Two nuts travel along a threaded shaft to trip a door's limit switches. This part keeps them from turning, yet lets a fitter free them by finger to reset the door's end positions. The shaft's axis is the datum.

- Nuts: 26 mm outside, with 12 notches round the rim, 2.5 mm wide and 2 mm deep. They travel along the shaft, and after an overrun rest up to 80 mm from its middle.
- The housing's flat floor lies 23 mm behind the axis.
- Fixing: two M3 screws through the floor, 20 mm either side of the middle and 30 mm above the axis, with small springs (9 N each) under their nuts.
- Switch posts stand on the floor from 16 mm above the axis upward, beginning 33 mm from the middle on both sides.
- It must fall back into the notches by itself. Indoors; 3,000 a year.

One bent strip can be key, hinge and finger plate together. It is 1 mm DC01 steel, laser cut.

The foot lies on the floor under the two sprung screws. At a knee 20 mm above the axis, the strip leans 8° off the floor, then ends in a lip that points at the shaft. The lip reaches 1.7 mm into the notches and stops 0.3 mm short of their bottom.

Pressing the strip flat rocks it on the knee and draws the lip back by about 2.8 mm, so it leaves the notches and the nut spins. The springs push it back; no hinge pin is needed.

The lip is 164 mm long, so even an overrun nut stays on it. Above 14 mm the strip narrows to 60 mm, to pass between the switch posts.

The lip is bent first, then the knee. The part is too slender to tumble, so its edges are brushed before zinc plating.

The model, in CadQuery:

```python
"""Retaining plate. Origin on the limit shaft's axis. The foot lies on the box's floor, and the lip stands in the nuts' notches."""

import cadquery as cq
from math import cos, radians, sin, tan

LIGHT = 1.5
CLEAR = {3: 3.4, 4: 4.5, 5: 5.5, 16: 17}  # holes for screws and glands
FRAME_D = 156
LIMIT = (-180.5, 367)
FLOOR_Y = -FRAME_D - LIGHT
NUT_D = 26
NOTCH = (2.5, 2)
RETAINER_T, RETAINER_W, RETAINER_FOOT, RETAINER_KNEE, RETAINER_RISE = 1, 164, (60, 18), 20, 8
RETAINER_SCREWS = [(x, LIMIT[1] + RETAINER_KNEE + 10) for x in (-20, 20)]

floor = FLOOR_Y - LIMIT[0] - RETAINER_T / 2


def side(offset):
    """The sharp corners of one side of the bent sheet, at an offset from its middle line."""
    heel = floor - RETAINER_KNEE * tan(radians(RETAINER_RISE))
    return [
        (floor + offset, RETAINER_KNEE + RETAINER_FOOT[1]),
        (floor + offset, RETAINER_KNEE - offset * tan(radians(RETAINER_RISE / 2))),
        (heel + offset * tan(radians((90 - RETAINER_RISE) / 2)), -offset),
        (NUT_D / 2 - NOTCH[1] + 0.3, -offset),
    ]


outer, inner = side(RETAINER_T / 2), side(-RETAINER_T / 2)
retainer = (
    cq.Workplane("YZ", origin=(-RETAINER_W / 2, 0, 0))
    .polyline(outer + inner[::-1])
    .close()
    .extrude(RETAINER_W)
)
for corners, radius in ((outer, 2 * RETAINER_T), (inner, RETAINER_T)):
    for y, z in corners[1:3]:
        retainer = retainer.edges(cq.selectors.NearestToPointSelector((0, y, z))).fillet(radius)

# room for the switches' standoffs
slope = cq.Plane(
    origin=(0, floor, RETAINER_KNEE - 6),
    xDir=(1, 0, 0),
    normal=(0, -cos(radians(RETAINER_RISE)), sin(radians(RETAINER_RISE))),
)
room_x = (RETAINER_FOOT[0] + RETAINER_W) / 2
room = (
    cq.Sketch()
    .push([(-room_x, RETAINER_W / 2), (room_x, RETAINER_W / 2)])
    .rect(RETAINER_W, RETAINER_W)
    .reset()
    .vertices()
    .fillet(2)
)
retainer = retainer.cut(cq.Workplane(slope).workplane(offset=-10).placeSketch(room).extrude(20))

retainer = (
    retainer.copyWorkplane(cq.Workplane("XZ"))
    .pushPoints([(x, z - LIMIT[1]) for x, z in RETAINER_SCREWS])
    .hole(CLEAR[3])
)

result = retainer
```
